This part ties the foot of a toy's base box together and must still let a child reach what is inside. Take x from the middle of the box and y from the deck's centreline, positive to the rear.

- End walls: inner faces at x = ±64, with slots 11.8 x 2.9 mm centred at y = −52 and 8.
- Rear wall: front face at y = 28, with the same slots at x = ±32.
- Front: a 45° board comes down and leaves no room beyond y = −74.
- M3 bolts and nuts to be reached from below, up to 6.4 mm across: (−53.7, −10.6), (−8.3, −10.6), (−8.8, −3.2) and (−13.4, 13.8).
- An electric plug, to be pulled by fingers: about (0, −54), 14 mm above this part.

It carries only loose leads, and keeps the walls square under a 20 N push. No glue is allowed. 20,000 a year.

Access decides this shape as much as the joints do. I start from a 128 x 101 mm plate of 3 mm plywood, cut by laser, which fills the box from the rear wall to 1 mm short of the sloping board.

Six tabs, 12 mm wide and 3 long, press into the walls: two at each end and two at the rear. Their corners have 0.4 mm chamfers. With three sides held, the plate keeps the walls square.

For the plug there is a 50 x 32 mm opening with 8 mm corners, centred at y = −48, so that fingers can come in at a slant. It leaves 9 mm of wood along the front. Each bolt has a 10 mm hole below it, wide enough for a screwdriver or a small socket. Two of the bolts are only 7.4 mm apart, so their holes run into one. That does no harm, as the plate carries little there.

The part in build123d (millimetres):

```python
"""Floor."""

from math import atan2, cos, degrees, hypot, radians, sin
from build123d import *

T = 3  # bought at 2.9 to 3.1
TAB = 12
TAB_LEAD = 0.4  # lead-in at a tab's corners
DECK_L, DECK_W = 144, 72
DECK_MID = 31
OVERHANG = 5
INNER_L = DECK_L - 2 * (OVERHANG + T)
REAR_WALL_Y = DECK_W / 2 - OVERHANG - T / 2
FLOOR_FRONT = -73
FLOOR_END_TABS_Y, FLOOR_REAR_TAB_X = (-52, 8), 32
HAND_HOLE, HAND_HOLE_Y, TOOL_HOLE = (50, 32, 8), -48, 10  # in the floor, under the plug and under each bolt
RING_BOLT_CIRCLE, RING_BOLT_ANGLES = 50, (-25, 205)
MOTOR_TURN = 15  # clears the ring bolt's head
MOUNT_X = 20.6
MOUNT_Y = 8.8


def polar(r, angle):
    return r * cos(radians(angle)), r * sin(radians(angle))


RING_BOLTS = [polar(RING_BOLT_CIRCLE / 2, angle) for angle in RING_BOLT_ANGLES]
MOUNTS = [(MOUNT_X, MOUNT_Y), (MOUNT_X, -MOUNT_Y)]
MOTOR_BOLTS = [polar(hypot(x, y), MOTOR_TURN + degrees(atan2(y, x))) for x, y in MOUNTS]


def tab(width=TAB, length=T):
    """A tab that stands on the origin and points along +y."""
    with BuildSketch() as sketch:
        Rectangle(width, length, align=(Align.CENTER, Align.MIN))
        chamfer(sketch.vertices().group_by(Axis.Y)[-1], TAB_LEAD)
    return sketch.sketch


rear = REAR_WALL_Y - T / 2
with BuildPart() as plate:
    with BuildSketch():
        with Locations((0, FLOOR_FRONT)):
            Rectangle(INNER_L, rear - FLOOR_FRONT, align=(Align.CENTER, Align.MIN))
        for side in (-1, 1):
            with Locations(*[(side * INNER_L / 2, y) for y in FLOOR_END_TABS_Y]):
                add(tab(), rotation=-90 * side)
            with Locations((side * FLOOR_REAR_TAB_X, rear)):
                add(tab())
        with Locations((0, HAND_HOLE_Y)):
            RectangleRounded(*HAND_HOLE, mode=Mode.SUBTRACT)
        with Locations(*[(x - DECK_MID, y) for x, y in (*RING_BOLTS, *MOTOR_BOLTS)]):
            Circle(TOOL_HOLE / 2, mode=Mode.SUBTRACT)
    extrude(amount=T)

result = plate.part
```
